When a robot vacuum cleaner stops, or its bin is carried to the waste, dust must not fall back out through the inlet. Design the closure.

The inlet is a window in the bin's front wall, 100 mm wide and from 26 to 39 mm above the floor. The wall's inner face is plain from 17 to 69 mm and leans 0.6 degrees, its foot farther into the bin. Behind it are 41 mm of free depth.

While the fan runs, the bin is up to 800 Pa below the room, and the closure should open wide by itself. It sees grit, hair and some damp, and opens a few times a day. There is no power in the bin's front. We make 30,000 robots a year.

A rubber sheet that hangs behind the window needs neither hinge nor spring. Air lifts it, and its own stiffness and weight shut it.

It is 106 mm wide and 22 mm high, cut on a steel-rule die from 0.5 mm EPDM, which stands damp and repeated bending. Hung from 45 mm above the floor, it has 6 mm above the window to be glued, and overlaps it by 3 mm at the sides and below. The wall's lean lets it lie against the window.

The suction can easily move it: shut, it feels up to 800 Pa x 0.0013 m² = 1 N, while it weighs only about 1.4 g, or 0.014 N. Its stiffness resists more: to turn the lower edge of the free 16 mm by 50 degrees, the air must press with about 6 x 4.4 N mm² x 0.87 / (16 mm)² = 0.09 N, at a modulus of 4 MPa. The sheet bends just below the glued strip. Whether the flow holds it open to the 50 degrees I plan for has to be tested. Its corners are rounded by 1 mm. The seal is only as good as the sheet is flat, so a hair across the edge will leak a little dust.

The part in CadQuery (millimetres):

```python
"""Dust flap, drawn lying flat: y = 0 is its upper edge, which hangs 45 mm above the floor, and z = 0 the face against the wall."""

import cadquery as cq

FLAP = (106, 22, 0.5)

thickness = FLAP[2]

result = (
    cq.Workplane("XY")
    .box(FLAP[0], FLAP[1], thickness, centered=(True, True, False))
    .edges("|Z")
    .fillet(1)
    .translate((0, -FLAP[1] / 2, 0))
)
```
